A figure's painted chest shell has a small opening that should glow blue, evenly and without showing the lamp. Please design what fills it. 60 a year, indoors, no load but a curious finger.

The origin is the notch in the opening's lower edge, on the chest's centre line. The other corners are 19 mm to each side and 5 down, and 37 straight up. All are rounded to 1.5 mm.

The shell is 2.5 mm thick and slopes. Measured forward from the shell's split plane, its outer face is at about 106.5 mm by the lower corners and 102 mm at the top. Halfway up the opening's sides it also swells forward, toward the breasts, by up to about 2 mm. Your part should carry on that surface without a step.

The light is a flat LED module, 14 mm across and 5 thick, which has to be fixed behind, about 10 mm above the notch. There is ample room inside.

Even light needs something that scatters. PA12 does so without a separate diffuser, and dyed blue it needs no paint. It is printed from powder, which gives the chest's curved surface directly, so the front lies flush.

I fill the opening with a solid wedge instead of a thin pane. Its back is one flat plane, 97 mm ahead of the split plane. The thickness runs from about 5 mm at the top to over 9 at the foot. That blurs the outline of a 14 mm module, but wouldn't carry its light to the corners if the lamp were glued flat to the back. They lie 24 to 27 mm from the lamp's middle, and would get less than a twentieth of the light that the window's middle gets, so the window would show a bright spot. The lamp therefore stands 40 mm back from the wedge, in the end of a hood. The corners then get about half as much light as the middle straight from the lamp, and more off the hood's walls. The wedge also swallows some light, so the brightness at the foot has to be tried.

The hood is printed in one with the wedge and dyed with it. It needn't be white, since little but blue light gets through the wedge anyway. Its walls are only 1.2 mm thick, to shade little of the window's rim. The lamp is glued into a 14.5 mm hole in the hood's end, flush with the back. Before that, the hole lets the powder out and the dye in. The hood ends 52 mm ahead of the split plane. The harness's designer is asked to bring the lamp's lead there, and to keep other cables behind it.

The outline is 0.3 mm smaller than the opening all round, for glue, with the corners rounded to 1.2 mm. A gap of 0.1 mm would be too little: each of the two printed parts can be 0.2 mm off in width, and paint takes another 0.1 mm from the opening, so the wedge might be 0.3 mm too wide to go in. Since the wedge is at least twice as deep as the shell, its edge stands out behind the wall and gives the glue a fillet to hold.

The model, in FreeCAD:

```python
"""Chest window with its lamp's hood, drawn where it sits in the figure: z is the height over the floor, y = 0 is the shell's split plane, and the front faces -y.
The brief's origin, the notch, is at x = 0, z = 1339."""

import math

import FreeCAD as App
import Part
from FreeCAD import Vector

Z = Vector(0, 0, 1)
HEM = (1252, ((0, 31), (30, 30), (56, 8), (78, -6), (104, 2), (130, 4)))  # height of the hem, and its wave as (x, rise)
CHEST = ((1200, 0, 108, -112, 60, 2.6, 0), (1255, 0, 108, -112, 60, 2.6, 0), (1263, 0, 107, -109, 59, 2.6, 0), (1298, 0, 112, -109, 63, 2.7, 0), (1340, 0, 117, -106, 72, 2.8, 0),
         (1390, 0, 120, -100, 79, 3, 0), (1440, 0, 120, -85, 79, 3.2, 0), (1475, 0, 120, -71, 74, 3.2, 0), (1500, 0, 119, -57, 67, 3, 0), (1514, 0, 116, -46, 62, 2.4, 0),
         (1523, 0, 96, -38, 59, 2.1, 0), (1534, 0, 68, -30, 55, 2, 0))
BUST = (60, 1376, 56, 54, 82, 30)  # x, z, half width, reach down, reach up, rise
HEM_BEAD = (HEM[0] + 3, 2.8, 1.4)  # z, half width, rise; runs all round a body
WINDOW = ((-19, 1334), (0, 1339), (19, 1334), (0, 1376))
GAP, HOOD_WALL = 0.3, 1.2  # the gap is for glue, all round
WEDGE_BACK, LAMP_FACE, HOOD_END = -97, -57, -52  # y
LAMP_Z, LAMP_HOLE = 1349, 14.5


def prism(corners, span):
    """A polygon of (x, z), extruded along y."""
    points = [Vector(x, span[0], z) for x, z in corners]
    return Part.Face(Part.makePolygon(points + points[:1])).extrude(Vector(0, span[1] - span[0], 0))


def grown(corners, by):
    """An anticlockwise polygon with its sides moved outward."""
    points, out = [Vector(u, v, 0) for u, v in corners], []
    for k, here in enumerate(points):
        a = (here - points[k - 1]).normalize().cross(Z)
        b = (points[(k + 1) % len(points)] - here).normalize().cross(Z)
        moved = here + (a + b) * (by / (1 + a.dot(b)))
        out.append((moved.x, moved.y))
    return out


def blend(rows, at):
    """The row at a value of the first column, on curves through all rows that never overshoot them."""
    at = min(max(at, rows[0][0]), rows[-1][0])
    k = min(sum(r[0] <= at for r in rows), len(rows) - 1) - 1
    step = rows[k + 1][0] - rows[k][0]
    t = (at - rows[k][0]) / step

    def slope(i, column):
        p, q = ((rows[j + 1][column] - rows[j][column]) / (rows[j + 1][0] - rows[j][0]) for j in (max(i - 1, 0), min(i, len(rows) - 2)))
        return 2 * p * q / (p + q) if p * q > 0 else 0

    return [(1 + 2 * t) * (1 - t) ** 2 * rows[k][c] + t * t * (3 - 2 * t) * rows[k + 1][c] + step * t * (1 - t) * ((1 - t) * slope(k, c) - t * slope(k + 1, c)) for c in range(1, len(rows[0]))]


def bell(distance, width):
    return math.exp(-((distance / width) ** 2))


def ramp(value, start, end):
    t = min(max((value - start) / (end - start), 0), 1)
    return t * t * (3 - 2 * t)


def section(rows, z, count, crowd, bead):
    """Points round the section at z, from the middle of the back; crowd draws them toward the front."""
    centre, half, front, back, power, egg = blend(rows, z)
    bead_z, half_width, rise = bead
    swell = rise * bell(z - bead_z, half_width)
    half, front, back = half + swell, front - swell, back + swell
    points = []
    for k in range(count):
        turn = 2 * math.pi * k / count
        turn += crowd * math.sin(turn)
        reach = (abs(math.sin(turn)) ** power + abs(math.cos(turn)) ** power) ** (-1 / power)
        u, v = -reach * math.sin(turn), reach * math.cos(turn)
        points.append((centre + half * u * (1 - egg * v), (front + back) / 2 + v * (back - front) / 2, z))
    return points


def levels(rows, step):
    """Heights that lie a step apart along the surface; the step depends on the height."""
    fine = [rows[0][0] + (rows[-1][0] - rows[0][0]) * k / 600 for k in range(601)]
    sizes, run = [blend(rows, z)[1:4] for z in fine], [0]
    for k in range(600):
        rise = math.hypot(fine[k + 1] - fine[k], 0.7 * max(abs(b - a) for a, b in zip(sizes[k], sizes[k + 1])))
        run.append(run[-1] + rise / step(fine[k]))
    count = round(run[-1])
    heights = []
    for k in range(count):
        s = run[-1] * k / count
        i = sum(r <= s for r in run) - 1
        heights.append(fine[i] + (fine[i + 1] - fine[i]) * (s - run[i]) / (run[i + 1] - run[i]))
    return heights + [fine[-1]]


def body(rows, sculpt, step, count, crowd, bead):
    """A smooth solid through rows of (z, middle x, half width, front y, back y, fullness, widening toward the front).
    sculpt moves each point of it."""
    def spacing(z):
        return min(step, bead[1] / 3 + abs(z - bead[0]) / 3)

    wires = []
    for z in levels(rows, spacing):
        ring = [Vector(*sculpt(*p)) for p in section(rows, z, count, crowd, bead)]
        curve = Part.BSplineCurve()
        curve.interpolate(Points=ring, PeriodicFlag=True, Parameters=[float(k) for k in range(count + 1)])
        wires.append(Part.Wire([curve.toShape()]))
    return Part.makeLoft(wires, True, False, False, 8)


def hem_rise(x):
    return blend(HEM[1], abs(x))[0]


def chest_relief(x, y, z):
    at_x, at_z, half, down, up, rise = BUST
    forward, level = ramp(y, -20, -55), HEM[0]
    wave = hem_rise(x) * forward + hem_rise(CHEST[0][2]) * (1 - forward)
    z += wave * ramp(z, CHEST[0][0], level) * ramp(z, level + 95, level + 8)
    reach = math.hypot((abs(x) - at_x) / half, (z - at_z) / (up if z > at_z else down))
    cup = max(1 - reach**2, 0) ** (0.85 + 0.9 * ramp(z, at_z - 20, at_z + 40))
    return x, y - rise * cup * forward, z


def chest_body():
    return body(CHEST, sculpt=chest_relief, step=7, count=64, crowd=0.45, bead=HEM_BEAD)


window = prism(grown(WINDOW, -GAP), (-140, HOOD_END))
window = window.makeFillet(1.2, [e for e in window.Edges if e.BoundBox.YLength > 1])
window = window.common(chest_body())
window = window.cut(prism(grown(WINDOW, -GAP - HOOD_WALL), (WEDGE_BACK, LAMP_FACE)))  # the room in the hood
window = window.cut(Part.makeCylinder(LAMP_HOLE / 2, HOOD_END - LAMP_FACE + 2, Vector(0, LAMP_FACE - 1, LAMP_Z), Vector(0, 1, 0)))  # the lamp's seat

result = window
Part.show(result)
```
